- Holds the two live plug blades of a 220 V solenoid coil in place and insulated, while the winding is soldered to them and plastic is moulded round it all.
- Datum: coil middle; x along the axis, y across, z up.
- Underneath is an earthed steel bridge, from z 9.0 to 10.5, with 2.2 mm holes at x -5.8, y ±4.7.
- The winding's two ends, bundled to about 0.5 mm, rise through those holes and must not touch the steel.
- Blades: 2.8 mm along x and 0.5 mm thick, at x -1.6, y ±4.7, with feet at z 12.2. A side arm of each runs at z 13.5 to its wire.
- Keep clear of an earthed screw insert, 4 mm in diameter, at x -1.6, y 0, and of a 2.8 mm earth strip along y 0 from x -3.6 to 3.35.
- Room: 16 x 16 mm about x -1.6, up to z 15.
- Supply up to 242 V; the winding may reach about 110 °C, still to be tested.
- One per coil, 200,000 a year.

Everything under and between the blades is earthed, so this part is first an insulator. I mould it in glass-filled PA6 of V0 grade, since it touches live metal beside a hot winding.

Seen from above it is a U. Two fingers, 2.6 mm wide, carry the blades, and a bar joins them behind the earth strip. The fingers pass the screw insert with 1.4 mm to spare.

Each blade is pressed into a pocket 0.08 mm tighter than itself, both ways. The pocket stops at z 12.2, which leaves 1.7 mm of solid plastic above the steel. The top at z 13.5 supports the blades' side arms for soldering.

Two pegs, 2.28 mm in diameter and 1.5 mm long, press into the bridge's holes and fix the 9.4 mm between the blades. A 0.8 mm hole down each peg takes the winding's end, so about 0.7 mm of plastic parts wire from steel.

The model, in FreeCAD:

```python
"""Blade carrier. Holds the supply blades off the bridge, into which its two hollow pegs are pressed."""

import math

import FreeCAD as App
import Part
from FreeCAD import Vector

BODY_L = 42.5
END = BODY_L / 2
HOUSING_L = 18.5
PLATE_X = -END - HOUSING_L
PLATE_T = 2
COIL_X = PLATE_X - PLATE_T
COIL_L = 23
PLINTH_AT = 13.1
YOKE_ROOM = 9
BRIDGE_T = 1.5
YOKE_TOP = YOKE_ROOM + BRIDGE_T
BLADE_AT = 4.7
BLADE_W = 2.8
BLADE_T = 0.5
BLADE_FOOT = 12.2
BLADE_GRIP = 0.08
TANG_Z = 13.5
CARRIER_W = 2.6
TAIL_X = -5.8
TAIL_HOLE = 0.8
PEG_D = 2.2
TAILS = [(TAIL_X, s * BLADE_AT) for s in (1, -1)]
COIL_MID, PLUG_X = COIL_X - COIL_L / 2, COIL_X - PLINTH_AT

plug = PLUG_X - COIL_MID
end = plug + BLADE_W / 2

# U-shaped outline: two round-ended arms joined by a bar at the tails
r = CARRIER_W / 2
d = r * math.sqrt(0.5)
inner, outer = BLADE_AT - r, BLADE_AT + r


def pt(x, y):
    return Vector(x, y, YOKE_TOP)


outline = [
    Part.Arc(pt(TAIL_X - r, -BLADE_AT), pt(TAIL_X - d, -BLADE_AT - d), pt(TAIL_X, -outer)),
    Part.LineSegment(pt(TAIL_X, -outer), pt(end, -outer)),
    Part.Arc(pt(end, -outer), pt(end + r, -BLADE_AT), pt(end, -inner)),
    Part.LineSegment(pt(end, -inner), pt(TAIL_X, -inner)),
    Part.LineSegment(pt(TAIL_X, -inner), pt(TAIL_X, inner)),
    Part.LineSegment(pt(TAIL_X, inner), pt(end, inner)),
    Part.Arc(pt(end, inner), pt(end + r, BLADE_AT), pt(end, outer)),
    Part.LineSegment(pt(end, outer), pt(TAIL_X, outer)),
    Part.Arc(pt(TAIL_X, outer), pt(TAIL_X - d, BLADE_AT + d), pt(TAIL_X - r, BLADE_AT)),
    Part.LineSegment(pt(TAIL_X - r, BLADE_AT), pt(TAIL_X - r, -BLADE_AT)),
]
face = Part.Face(Part.Wire([c.toShape() for c in outline]))
p = face.extrude(Vector(0, 0, TANG_Z - YOKE_TOP))

pegs = [Part.makeCylinder((PEG_D + BLADE_GRIP) / 2, BRIDGE_T, Vector(x, y, YOKE_ROOM)) for x, y in TAILS]
p = p.multiFuse(pegs).removeSplitter()

for x, y in TAILS:
    p = p.cut(Part.makeCylinder(TAIL_HOLE / 2, TANG_Z - YOKE_ROOM + 2, Vector(x, y, YOKE_ROOM - 1)))

slot_l, slot_w = BLADE_W - BLADE_GRIP, BLADE_T - BLADE_GRIP
for _, y in TAILS:
    corner = Vector(plug - slot_l / 2, y - slot_w / 2, BLADE_FOOT)
    p = p.cut(Part.makeBox(slot_l, slot_w, TANG_Z - BLADE_FOOT + 1, corner))

result = p
Part.show(result)
```
